Two equal side plates, joined by folded webs, form the column of a small knuckle-boom crane. Design the plate.

Positions are ahead of the slewing axis and above the foot's top face, in mm.

- Foot: a disc of 324 mm diameter, welded.
- Webs: 6 mm thick and 114 mm wide, welded to the foot with their middles 91 mm ahead of the slewing axis and 91 mm behind it.
- Shoulder hub, a tube of 90 mm outside diameter, welded through both plates: -60, 1,477.
- Lift cylinder's lower pin: 235, 157. A boss with a 56 mm spigot and a 100 mm rim is welded into each plate there.
- The cylinder's eye is 113 mm wide and runs between the plates. The boom's cheeks, 136 mm apart, straddle the column's head.
- The cylinder pushes down with up to 178 kN, shared by both plates.
- At the foot the pair bends under 35 kN m, fore and aft. If the boom is held fast while the cylinder pushes with its full force, at up to 357 mm from the shoulder's axis, that rises to 64 kN m.
- Outdoors, painted; ten plates a year.

Between a 113 mm eye and cheeks 136 mm apart, each plate has about 11 mm, less running room. 8 mm S355 leaves 3 mm to the cheeks when the plates stand 114 mm apart.

The foot is the hardest place. The plate is 235 mm wide there, so the pair has a modulus of 2 x 8 x 235² / 6 = 147,000 mm³ and sees 238 MPa under 35 kN m, even without the webs. With the boom held fast, 64 kN m would bring the plates alone to 435 MPa, past the yield of 355. The webs are needed then: they raise the modulus to 238,000 mm³, and the stress falls to 269 MPa.

Below the shoulder the cylinder takes most of the bending, so the plate narrows to about 165 mm. A lug carries the cylinder's pin, with 70 mm of plate ahead of it for the boss's rim and weld. It leaves the column in radii of 100 mm above and 70 mm below, because a sharp corner there would crack.

The outline and both holes, each with 0.4 mm of welding play, come off the laser in one cut.

CAD program (CadQuery, mm):

```python
"""Column side. x runs ahead from the slewing axis and y up from the road; the foot's top face lies at y = 993."""

import math
import cadquery as cq

WELD_PLAY = 0.4  # of a boss or tube in the cut hole that it is welded into; a plasma-cut hole is dressed to it
FOOT_Z = (965, 993)
PLATE_T = 8
SHOULDER, LIFT_FOOT = (-60, 2470), (235, 1150)
COLUMN_FRONT, COLUMN_REAR, COLUMN_CROWN = [(105, 1300), (15, 1900)], [(-105, 1400), (-150, 1950)], 70
COLUMN_TOE = (130, 1055)  # the corner under the lift cylinder's lug
HEAVY_PIN, BIG_PIN, SMALL_PIN = 60, 50, 40  # diameters; the cylinder's lower pin is the small one, the shoulder's the big one
HUB_OD = {HEAVY_PIN: 100, BIG_PIN: 90, SMALL_PIN: 72}
BOSS_SPIGOT = 16


def outline(start, *corners):
    """A closed outline from the sharp corner start through corners (x, y) or (x, y, radius)."""
    points = [cq.Vector(*c[:2]) for c in (start, *corners)]
    path = cq.Workplane("XY").moveTo(*start)
    for k, corner in enumerate(corners, 1):
        p = points[k]
        if len(corner) == 2:
            path = path.lineTo(p.x, p.y)
            continue
        r = corner[2]
        back, on = (points[k - 1] - p).normalized(), (points[(k + 1) % len(points)] - p).normalized()
        half = back.getAngle(on) / 2
        reach = r / math.tan(half)
        first, last = p + back * reach, p + on * reach
        middle = p + (back + on).normalized() * (r / math.sin(half) - r)
        path = path.lineTo(first.x, first.y).threePointArc((middle.x, middle.y), (last.x, last.y))
    return path.close()


def spigot_hole(pin):
    return pin + BOSS_SPIGOT + WELD_PLAY


(x, z), (lug_x, lug_z), r = SHOULDER, LIFT_FOOT, COLUMN_CROWN
plate = outline(
    (COLUMN_REAR[0][0], FOOT_Z[1]),
    (COLUMN_TOE[0], FOOT_Z[1]),
    (*COLUMN_TOE, r),
    (lug_x + r, lug_z - 60, r - 10),
    (lug_x + r, lug_z + 60, r - 10),
    (*COLUMN_FRONT[0], 100),
    (*COLUMN_FRONT[1], 500),
    (x + r, z + r, r - 1),
    (x - r, z + r, r - 2),
    (*COLUMN_REAR[1], 500),
    (*COLUMN_REAR[0], 500),
).extrude(PLATE_T)
plate = (
    plate.faces(">Z").workplane(origin=(0, 0, 0))
    .pushPoints([SHOULDER]).hole(HUB_OD[BIG_PIN] + WELD_PLAY)
    .faces(">Z").workplane(origin=(0, 0, 0))
    .pushPoints([LIFT_FOOT]).hole(spigot_hole(SMALL_PIN))
)

result = plate
```
